- Sits between a submersible motor and the clamp that holds it, so that the steel clamp grips without marking the casing or working loose.
- Motor casing: stainless steel, 95 mm in diameter, smooth.
- Clamp: two steel halves, 30 mm wide, which close to a fixed bore of 100.2 mm. A gap is left between the halves at each side.
- Load: up to 70 N of motor weight, and vibration at 2,850 rpm. Thrust and torque go elsewhere.
- Surroundings: sea water with floating oil and fuel.
- It must go on from the side.
- 200 a year.

Motor and clamp leave (100.2 - 95) / 2 = 2.6 mm all round. A 3 mm sheet is squeezed there by 0.4 mm, or 13%. That is enough to grip, and the clamp's fixed bore sets it, not the fitter's hand.

Floating oil and fuel would swell natural rubber, so I use NBR. The liner is a plain strip, cut flat and wrapped round the motor. No mould is needed, and it goes on from the side.

It is 30 mm wide like the clamp, and covers 354° of the circle. The open 6° are about 5 mm long. Without them the ends would butt and buckle as the clamp closes. The opening can lie at a gap between the clamp's halves, where nothing presses on it. Along its middle the strip is about 302 mm long.

The model, in FreeCAD:

```python
"""Clamp liner."""

import FreeCAD as App
import Part
from FreeCAD import Vector

MOTOR_D = 95
CLAMP_W = 30
LINER_T, LINER_SQUEEZE, LINER_WRAP = 3, 0.4, 354
LINER_D = MOTOR_D - LINER_SQUEEZE  # drawn into the motor and the clamp alike

base = Vector(0, 0, -CLAMP_W / 2)
axis = Vector(0, 0, 1)

outer = Part.makeCylinder(LINER_D / 2 + LINER_T, CLAMP_W, base, axis, LINER_WRAP)
bore = Part.makeCylinder(LINER_D / 2, CLAMP_W, base, axis)
liner = outer.cut(bore)

result = liner
Part.show(result)
```
